A solar connector needs a closing piece at its tail that makes the cable grip bite and then can't shake loose in 25 years outdoors. Take z = 0 at the housing's tail face, positive into the housing. The housing has an M14 x 1.5 outer thread to z = 9.5, then two opposite pawls reaching 8.0 mm from the axis, and an 18.8 mm collar at z = 12 as the stop. Behind the tail sits a clawed ring with an 11.6 mm flange, 1.5 mm thick. At the stop, its claws must be forced to a cone of 10 mm at z = -5 and 7.8 mm at z = -8, which sinks them into the 5.7 mm cable. It's tightened by hand or tool; the cable may be pulled with 70 N. Plan for a million a year.

The stop makes the grip repeatable: the skirt runs to z = 12 and seats on the collar, and at that point the inner cone has closed the claws to exactly 10 and 7.8 mm. No torque has to be judged.

The mouth must spring over the pawls, so I mould the nut in unfilled PA6 V0. Twelve saw-tooth notches, 0.55 mm deep, fill its last 3 mm. They ride over the pawls one way, and their steep flanks bar the other. At 1.5 mm pitch, one tooth is only 0.125 mm of travel, so little grip is lost between clicks. Behind the notches about 1.3 mm of wall remains.

The thread runs from z = 0 to 9. The outside matches the collar at 18.8 mm and narrows to 12 mm at the cable end, with twelve flutes for the fingers. A 6.2 mm hole clears the cable by 0.25 mm all round.

The model, in CadQuery:

```python
"""Gland nut. Its mouth springs over the housing's two pawls on the way home; their steep flanks bar the way back."""

from math import cos, radians, sin, tan
import cadquery as cq

DRAFT = 1
CABLE_D = 5.7
BODY_D = 18.8
THREAD_D = 14
THREAD_L = 9
SEAT_Z = 12
FLUTES = 12
RATCHET_TEETH = 12
RATCHET_R = 7.5
RATCHET_H = 0.55
PINCH_FLANGE = (11.6, 1.5)
PINCH_L = 8
PINCH_CONE = [(5, -5), (3.9, -PINCH_L)]


def turned(profile):
    """A round body from its (radius, z) outline."""
    return cq.Workplane("XZ").polyline(profile).close().revolve(360, (0, 0, 0), (0, 1, 0))


end, hole, pitch = -PINCH_L - 2, CABLE_D / 2 + 0.25, radians(360 / RATCHET_TEETH)
nut = turned([(hole, end), (6, end), (7.8, -6), (BODY_D / 2 - 0.3, -1.5), (BODY_D / 2, SEAT_Z), (THREAD_D / 2, SEAT_Z),
              (THREAD_D / 2, 0), (THREAD_D / 2 - 0.05, -1), (PINCH_FLANGE[0] / 2 + 0.2, -2.2), *PINCH_CONE,
              (hole + 0.6, -PINCH_L - 0.5), (hole, -PINCH_L - 0.5)])

# ratchet mouth, drafted open towards the seat
depth = SEAT_Z - THREAD_L
teeth = [cq.Vector(r * cos(i * pitch), r * sin(i * pitch), THREAD_L)
         for i in range(RATCHET_TEETH) for r in (RATCHET_R + RATCHET_H, RATCHET_R)]
floor = cq.Wire.makePolygon(teeth, close=True)
mouth = floor.offset2D(depth * tan(radians(DRAFT)), "intersection")[0].moved(cq.Location(cq.Vector(0, 0, depth)))
nut = nut.cut(cq.Workplane(obj=cq.Solid.makeLoft([floor, mouth], True)))

# grip flutes
flute = cq.Solid.makeCone(1.5, 1.2, SEAT_Z)
flutes = (
    cq.Workplane("XY", origin=(0, 0, -6))
    .polarArray(BODY_D / 2 + 0.5, 0, 360, FLUTES)
    .eachpoint(lambda loc: flute.moved(loc), True)
)
nut = nut.cut(flutes)

result = nut
```
